Hair and dust would soon stop the belt drive of a floor robot's brush roller. This part shuts it in and steadies its outer ends. Datum: the roller's axis on the inner face of a mounting plate 1.7 mm thick; x along the line of shafts, z outward, mm.

- At x 0: pulley, flange 20.7 across, up to z 15.4; a 4 mm stub goes on to z 17.2.
- At x 26.6: gear, 29.6 across up to z 7.4, with the belt's small pulley and a boss on it up to z 15.5, on a 3 mm pin that ends at z 17.2.
- At x 44.6: motor pinion; screw heads reach 10.5 from its axis.
- The plate has 2.4 holes at (21.6, ±17.4) and (61.2, 0).
- Belt pull up to 21 N.
- Room: a wheel housing at z 17.9; the robot's belly 12.5 below the roller's axis under the pulley; from 10 to 26 ahead of that axis it rises evenly to only 6 below it. The line of shafts climbs forward from the roller at 32°.
- Make 60,000 a year.

Room is the tight condition: 17.9 mm to the wheel's housing and 12.5 mm down to the belly. The case is a shallow acetal cup, 17.2 mm high over the plate's datum and only 12.3 mm in radius at the pulley. The line's climb lifts the wider gear and motor ends clear of the belly; the lower screw boss passes 0.1 mm over it.

Its outline is a band round three circles. The walls are 1.7 mm thick at the floor and thin to 1.2 mm at the open edge. That leaves 0.25 mm beside the pulley's flange and about 0.5 mm round the gear. The round between floor and wall is only 0.2 mm, so that the flange stays 0.05 mm inside it even when the pulley has drifted out by its whole 0.3 mm float. A round of 0.6 mm would come within 0.15 mm of the flange's edge, which would rub on it after 0.2 mm of that float. At the motor the inner radius is 13.3 mm, clear of the screw heads.

The 1.5 mm floor is also the outer bearing. The pulley's stub turns in a 4.2 mm hole. The gear's pin is pressed into a 2.94 mm hole, so it is held at both ends and the belt's 21 N doesn't bend it as a cantilever. Acetal keeps its grip on the steel, and a little grease lets the stub turn easily.

Three bosses beside the wall take screws from the plate's side. Everything draws one way, so the mould just opens and shuts.

CAD program (build123d, mm):

```python
"""Drive case."""

import math
from functools import cache
from build123d import *

DRAFT, SHORT_DRAFT = 0.5, 1  # degrees, on the bosses and their pilot holes, and on the wall
THIN = 1.5
SMALL = dict(d=2.2, head=4.2, high=1.8, pilot=1.75, clear=2.4, boss=5)
COARSE = 0.6
PINION_N = 12
WHEEL_N = 48
COARSE_STEP = COARSE * (PINION_N + WHEEL_N) / 2
PIN_D = 2
PIN_L = 14
PIN_Z = 0.6
PLAY = 0.2
TIGHT = 0.06
LEAD_IN = 0.3
PIN_ROOM = 0.6
BIG_CAN = dict(d=27.7, length=37.8, boss=10, high=1.6, shaft=2.3, screws=8, thread=2.5, deep=4, seat=1.7)  # size 385
DRIVE_PLATE = BIG_CAN["seat"]
DRIVE_H = 17.2
DRIVE_PIN = 3
DRIVE_PIN_L = 20
DRIVE_PIN_Z = -2.8
BELT_SPAN = 26.62


def sin(degrees):
    return math.sin(math.radians(degrees))


def cos(degrees):
    return math.cos(math.radians(degrees))


def outline(*corners):
    """A polygon; a third number rounds that corner."""
    with BuildSketch() as sketch:
        with BuildLine():
            Polyline(*[c[:2] for c in corners], close=True)
        make_face()
        for corner in corners:
            if len(corner) > 2:
                fillet(sketch.vertices().sort_by_distance((*corner[:2], 0))[0], corner[2])
    return sketch.sketch


def discs(diameter, *places):
    with BuildSketch() as sketch:
        with Locations(*[p[:2] for p in places or [(0, 0)]]):
            Circle(diameter / 2)
    return sketch.sketch


def hull(*circles):
    """The outline that a band takes round circles (x, y, radius)."""
    runs = {}
    for a in circles:
        for b in circles:
            span = math.dist(a[:2], b[:2])
            if span > abs(a[2] - b[2]):
                way = math.degrees(math.atan2(b[1] - a[1], b[0] - a[0]) - math.acos((a[2] - b[2]) / span))
                reach = [c[0] * cos(way) + c[1] * sin(way) + c[2] for c in (a, *circles)]
                if max(reach) < reach[0] + 1e-6:
                    runs.setdefault(round(way, 4) % 360, []).append((span, way % 360, a, b))
    runs = [max(runs[way])[1:] for way in sorted(runs)]
    on = lambda c, way: (c[0] + c[2] * cos(way), c[1] + c[2] * sin(way))
    with BuildSketch() as sketch:
        with BuildLine():
            for (way, a, b), (following, _, _) in zip(runs, runs[1:] + runs[:1]):
                Line(on(a, way), on(b, way))
                ThreePointArc(on(b, way), on(b, way + (following - way) % 360 / 2), on(b, following))
        make_face()
    return sketch.sketch


def pad(sketch, z0, z1, draft=DRAFT, plane=Plane.XY):
    """A drafted extrusion: the sketch lies at z0 and narrows on its way to z1 (a negative draft widens it)."""
    solids = []
    for face in sketch.faces():
        solid = Solid.extrude(face.moved(Location((0, 0, z0))), (0, 0, z1 - z0))
        if draft:
            walls = [f for f in solid.faces() if abs(f.normal_at().Z) < 0.01]
            solid = solid.draft(walls, Plane(origin=(0, 0, z0), z_dir=(0, 0, z1 - z0)), draft)
        solids.append(solid.moved(plane.location))
    return Part(solids)


def post(diameter, root, tip, *places):
    """Round bosses or pins with draft, of this diameter at their tips."""
    return pad(discs(diameter, *places), tip, root, -DRAFT if abs(tip - root) > 12 else -SHORT_DRAFT)


def bore(diameter, z0, z1, *places):
    return pad(discs(diameter, *places), z0, z1, 0)


def pilot(screw, mouth, end, *places):
    """Cored holes for thread-forming screws."""
    return pad(discs(screw["pilot"], *places), mouth, end)


def lead_in(diameter, mouth, way, *places):
    """The chamfer at the mouth of a hole that runs on this way (1 or -1) from it."""
    return Part([turned((0, mouth), (diameter / 2 + LEAD_IN, mouth), (diameter / 2 - LEAD_IN, mouth + 2 * way * LEAD_IN), (0, mouth + 2 * way * LEAD_IN), at=at[:2]).solid() for at in places or [(0, 0)]])


def turned(*corners, at=(0, 0), arc=360):
    """A profile (radius, z) revolved about an upright; a part of a turn is centred on -y."""
    solid = Solid.revolve(outline(*corners).face().moved(Plane.XZ.location), arc, Axis.Z)
    return Part([solid.moved(Location((*at, 0), (0, 0, -90 - arc / 2)))])


def join(*features):
    add([solid for feature in features for solid in feature.solids()])


def cut(*features):
    add([solid for feature in features for solid in feature.solids()], mode=Mode.SUBTRACT)


def corners(shape):
    """Its edges, each with the sine of the angle by which the skin turns there: negative in an inside corner."""
    sides = {}
    for face in shape.faces():
        for edge in face.edges():
            sides.setdefault(edge, []).append((face.normal_at(edge @ 0.5), edge % 0.5))
    return [(edge, at[0][0].cross(at[-1][0]).dot(at[0][1])) for edge, at in sides.items()]


def blend(builder, radius, chosen=lambda middle: True):
    """Rounds the sharp inside corners of what is built so far; they are chosen by their middles."""
    fillet([edge for edge, turn in corners(builder.part) if turn < -0.5 and chosen(edge @ 0.5)], radius)


DRIVE_TRAIN = [(BELT_SPAN + COARSE_STEP, 0), (BELT_SPAN, 0)]
DRIVE_LUGS = [(BELT_SPAN - 5, 17.4), (BELT_SPAN - 5, -17.4), (BELT_SPAN + COARSE_STEP + 16.6, 0)]


def pin_seats(places, diameter=PIN_D, length=PIN_L, start=PIN_Z):
    """Tight on the gears' pins, with a shoulder and a vent at each end."""
    return [bore(diameter - TIGHT, start, start + length, *places), bore(diameter - 0.8, start - 2, start + length + 2, *places)]


DRIVE_RIM = DRIVE_H - THIN


def drive_plan(inset=0):
    return hull((0, 0, 12.3 - inset), (BELT_SPAN, 0, 16.9 - inset), (*DRIVE_TRAIN[0], 15 - inset))


def drive_pin_seat():
    """The pin stops on a shoulder of the plate and goes right through the case."""
    return pin_seats(DRIVE_TRAIN[1:], DRIVE_PIN, DRIVE_PIN_L + PIN_ROOM, DRIVE_PIN_Z)


@cache
def make_drive_case():
    with BuildPart() as case:
        join(pad(drive_plan(), DRIVE_RIM, DRIVE_H, 0), pad(drive_plan() - drive_plan(1.7), DRIVE_RIM, DRIVE_PLATE, SHORT_DRAFT))
        blend(case, 0.2)  # a larger round would rub on the pulley's flange
        join(bore(5.2, DRIVE_RIM, DRIVE_H, *DRIVE_LUGS), post(4.7, DRIVE_RIM, DRIVE_PLATE, *DRIVE_LUGS))
        cut(bore(4 + PLAY, 0, DRIVE_H), lead_in(4 + PLAY, DRIVE_RIM, 1), *drive_pin_seat(), lead_in(DRIVE_PIN - TIGHT, DRIVE_RIM, 1, DRIVE_TRAIN[1]), pilot(SMALL, DRIVE_PLATE, 10, *DRIVE_LUGS))
    return case.part


result = make_drive_case()
```
